A small brushed motor needs a pinion for the first step of a robot's gearbox. With the shaft's tip as zero and distances toward the motor:

- Shaft: 2 mm, with one flat that leaves 1.7 mm, from 0 to 3.8.
- Motor's nose: 6 mm wide, begins at 3.9.
- A fixed post faces the shaft at −0.45, as a last stop.
- Driven wheel: module 0.5, 38 teeth, 25° pressure angle, shift −0.3, from 1.65 to 2.95, at 12 mm centres.

It runs at 9,200 rpm in grease. The motor's torque is limited to 2.84 mN m, though it could stall at 6. It must go on by hand press without bending the shaft. We build 10,000 a year.

At module 0.5, 12 mm centres and a 38-tooth wheel leave 10 teeth, with a shift of +0.3 against the wheel's −0.3. The tooth force is only 2.84 / 2.5 = 1.1 N, so moulded acetal is ample.

The grip on the shaft is the real question, because a tight press on plastic relaxes. Here the flat carries the torque, and the bore is only 0.02 mm tight on the round. That light press holds the pinion in place and asks little force. Chamfers at both ends let it go on either way round.

It is 3.6 mm long, from 0.1 to 3.7, which stays 0.2 mm off the motor's nose. If the press ever lets go, it can creep 0.55 mm to the post. It then still reaches to 3.15 and covers the whole wheel.

The model, in FreeCAD:

```python
"""Motor pinion. Its outer end lies on z = 0, which is 0.1 mm in from the shaft's tip; z rises toward the motor."""

import math
import FreeCAD as App
import Part
from FreeCAD import Vector

FINE = 0.5
SHIFT = 0.3
PRESSURE_ANGLE = 25
THINNING = 0.06
PINION_ADDENDUM = 0.95
FLANK_DEPTH = 0.9
FINE_TEETH = 10
LEAD_IN = 0.3
MOTOR_PINION_FACE = 3.6
MOTOR_SHAFT = 2
SHAFT_FLAT = 1.7
PINION_PRESS = 0.02


def lead_in(d, z, way):
    """Chamfer at the mouth of a hole that runs from z along way."""
    return Part.makeCone(d / 2 + LEAD_IN, d / 2 - LEAD_IN, 2 * LEAD_IN, Vector(0, 0, z), Vector(0, 0, way))


def gear_outline(module, teeth, z, shift=0, addendum=1):
    """Involute teeth, the first on +X, thinned for backlash, with fully rounded roots."""
    pitch, angle = module * teeth / 2, math.radians(PRESSURE_ANGLE)
    base, tip, foot = pitch * math.cos(angle), pitch + module * (addendum + shift), pitch - module * (FLANK_DEPTH - shift)
    half = module * (math.pi / 2 + 2 * shift * math.tan(angle) - THINNING) / (2 * pitch) + math.tan(angle) - angle

    def polar(r, turn):
        return Vector(r * math.cos(turn), r * math.sin(turn), z)

    def point(r, tooth, side):
        roll = math.acos(min(base / r, 1))
        return polar(r, 2 * math.pi * tooth / teeth + side * (half - math.tan(roll) + roll))

    # The root arc meets the radial lines below the base circle tangentially
    gap = math.pi / teeth - half
    root = foot / math.cos(gap) - foot * math.tan(gap)

    edges = []
    for k in range(teeth):
        rise, fall = ([point(r, k, side) for r in (base, (2 * base + tip) / 3, tip)] for side in (-1, 1))
        foot_start, foot_end = point(foot, k, 1), point(foot, k + 1, -1)
        edges += [
            Part.Arc(*rise).toShape(),
            Part.LineSegment(rise[-1], fall[-1]).toShape(),
            Part.Arc(*fall[::-1]).toShape(),
            Part.LineSegment(fall[0], foot_start).toShape(),
            Part.Arc(foot_start, polar(root, 2 * math.pi * (k + 0.5) / teeth), foot_end).toShape(),
            Part.LineSegment(foot_end, point(base, k + 1, -1)).toShape(),
        ]
    return Part.Face(Part.Wire(edges))


def shaft_end(length, less=0):
    """The motor shaft's end: round, with one flat toward +Y."""
    flat = SHAFT_FLAT - (MOTOR_SHAFT + less) / 2
    shaft = Part.makeCylinder((MOTOR_SHAFT - less) / 2, length)
    return shaft.cut(Part.makeBox(MOTOR_SHAFT, MOTOR_SHAFT, length, Vector(-MOTOR_SHAFT / 2, flat, 0)))


gear = gear_outline(FINE, FINE_TEETH, 0, SHIFT, PINION_ADDENDUM).extrude(Vector(0, 0, MOTOR_PINION_FACE))
gear = gear.cut(shaft_end(MOTOR_PINION_FACE, PINION_PRESS))
gear = gear.cut(lead_in(MOTOR_SHAFT - 0.1, 0, 1))
gear = gear.cut(lead_in(MOTOR_SHAFT - 0.1, MOTOR_PINION_FACE, -1))

result = gear
Part.show(result)
```
